This toothed wheel drives the last belt stage of a robot's tool rotation. The belt is a 5 mm pitch GT type, 20 mm wide; the driven pulley has 54 teeth, and the stage must reduce 3.375:1.

Take the belt's middle as z = 0. The wheel sits on a 10 mm shaft, between a 14 mm collar at z = 13 and a larger pulley that bears on it at z = -12. A screw in the shaft's end clamps the stack. One 3 mm key, standing 1.2 mm out of the shaft, drives both wheels and reaches up to z = 11.3.

Torque peaks at 4.3 N m and reverses. Guide rings with a 15.5 mm bore, 1 mm thick, are to be pressed on at both ends of the teeth. Yearly need: 1,500.

54 / 3.375 gives 16 teeth, with a pitch radius of 12.7 mm. The belt then pulls 4.3 N m / 12.7 mm, about 340 N.

Toothed 6061 bar, cut off and turned, is the short way to such a wheel; anodising protects the teeth. They run over 21 mm, half a millimetre beyond the belt at each side. Beyond them, hubs of 15.54 mm take the guide rings with a 0.04 mm press.

The length of 25 mm fills the space from pulley to collar, so the end screw holds the wheel and no set screw is needed. The keyway runs right through. The key bears on about 22 × 1.2 mm at a radius of 5.6 mm: 4,300 / 5.6 / 26.4 = 29 MPa, which aluminium takes. The thinnest place is the hub at the keyway's corners, 1.2 mm.

The model, in build123d:

```python
"""Spline pinion."""

from functools import cache
from math import cos, pi, radians, sin, tan
from build123d import *

UP = (Align.CENTER, Align.CENTER, Align.MIN)
PRESS = 0.04
GT3 = dict(pitch=3, cord=0.38, back=1.27, radius=0.85, depth=1.17, edge=0.25)
GT5 = dict(pitch=5, cord=0.57, back=1.88, radius=1.44, depth=1.97, edge=0.42)
FLANK_ANGLE = 6
LIFT_BELT = dict(form=GT3, teeth=(32, 54), length=306, width=9)
ROLL_BELT = dict(form=GT3, teeth=(20, 80), length=285, width=12)
COUNTER_BELT = dict(form=GT5, teeth=(16, 54), length=475, width=20)
SMALL_HUB = 15.5
BEARING = (10, 26, 8)
COUNTER_KEY = (3, 32)


def rounded(corners):
    """A polygon of (x, y, radius) corners."""
    with BuildSketch() as shape:
        Polygon(*[c[:2] for c in corners], align=None)
        for x, y, radius in corners:
            if radius:
                fillet(shape.vertices().sort_by_distance((x, y, 0))[0], radius)
    return shape.sketch


def oblong(x0, x1, half, radius, y=0.0):
    return rounded([(x0, y - half, radius), (x1, y - half, radius), (x1, y + half, radius), (x0, y + half, radius)])


def rise(sketch, z0, z1, draft=0.0, mode=Mode.ADD):
    """Extrudes a sketch from one height to another; with draft it narrows on the way."""
    solids = [Solid.extrude(Pos(0, 0, z0) * face, (0, 0, z1 - z0)) for face in sketch.faces()]
    if draft:
        start = Plane((0, 0, z0), z_dir=(0, 0, z1 - z0))
        solids = [s.draft([f for f in s.faces() if f.bounding_box().size.Z > 1e-3], start, draft) for s in solids]
    add(solids, mode=mode)


def turned(profile, at=(0, 0), mode=Mode.ADD):
    """Revolves a closed row of (radius, z) about an upright axis."""
    face = Face(Wire.make_polygon([(at[0] + r, at[1], z) for r, z in profile]))
    revolve(face, Axis((*at, 0), (0, 0, 1)), mode=mode)


def holes(places, d, z0, z1, plane=Plane.XY):
    """Holes of one size between two heights over a plane."""
    with Locations(*[plane * Pos(x, y, min(z0, z1)) for x, y in places]):
        Cylinder(d / 2, abs(z1 - z0), align=UP, mode=Mode.SUBTRACT)


def leaning(height, draft):
    return height * tan(radians(draft))


def tip_radius(form, teeth):
    return round(teeth * form["pitch"] / pi / 2 - form["cord"], 2)


@cache
def rim_outline(pitch, teeth):
    """The section of a pulley bar: round grooves with slightly open flanks, and rounded tips."""
    form = {GT3["pitch"]: GT3, GT5["pitch"]: GT5}[pitch]
    tip, r, flank = tip_radius(form, teeth), form["radius"], radians(FLANK_ANGLE)
    root = tip - form["depth"]
    x, y = root + r * (1 - sin(flank)), r * cos(flank)
    mouth = y + leaning(tip + 1 - x, FLANK_ANGLE)
    with BuildSketch() as groove:
        with BuildLine():
            ThreePointArc((x, y), (root, 0), (x, -y))
            Polyline((x, -y), (tip + 1, -mouth), (tip + 1, mouth), (x, y))
        make_face()
    with BuildSketch() as rim:
        Circle(tip)
        with PolarLocations(0, teeth):
            add(groove.sketch, mode=Mode.SUBTRACT)
        fillet(rim.vertices().filter_by(lambda v: Vector(v).length > tip - 0.01), form["edge"])
    return rim.sketch


def toothed(form, teeth, z0, z1):
    rise(rim_outline(form["pitch"], teeth), z0, z1)


SET_SCREW_OUT, PULLEY_KEYWAY = 3.8, 1.4  # a set screw stands this far beyond the teeth
LIFT_HALF, ROLL_HALF, COUNTER_HALF = (drive["width"] / 2 + 0.5 for drive in (LIFT_BELT, ROLL_BELT, COUNTER_BELT))
PINION = dict(form=COUNTER_BELT["form"], teeth=COUNTER_BELT["teeth"][0], half=COUNTER_HALF, hub=SMALL_HUB, ends=(-12, 13), shaft=BEARING[0], screw=0)


def small_pulley(form, teeth, half, hub, ends, shaft, screw):
    """Its belt's middle is z = 0; a guide ring is pressed on at each side. A key drives it; on a motor, a set screw across from the key holds its height."""
    r, (low, top) = (hub + PRESS) / 2, ends
    with BuildPart() as pulley:
        turned([(0, low), (r - 0.3, low), (r, low + 0.3), (r, top - 0.3), (r - 0.3, top), (0, top)])
        toothed(form, teeth, -half, half)
        holes([(0, 0)], shaft, low, top)
        rise(oblong(0, shaft / 2 + PULLEY_KEYWAY, COUNTER_KEY[0] / 2, 0), low, top, mode=Mode.SUBTRACT)
        if screw:
            holes([(0, half + SET_SCREW_OUT)], screw, -hub, 0, Plane.YZ)
    return pulley.part


result = small_pulley(**PINION)
```
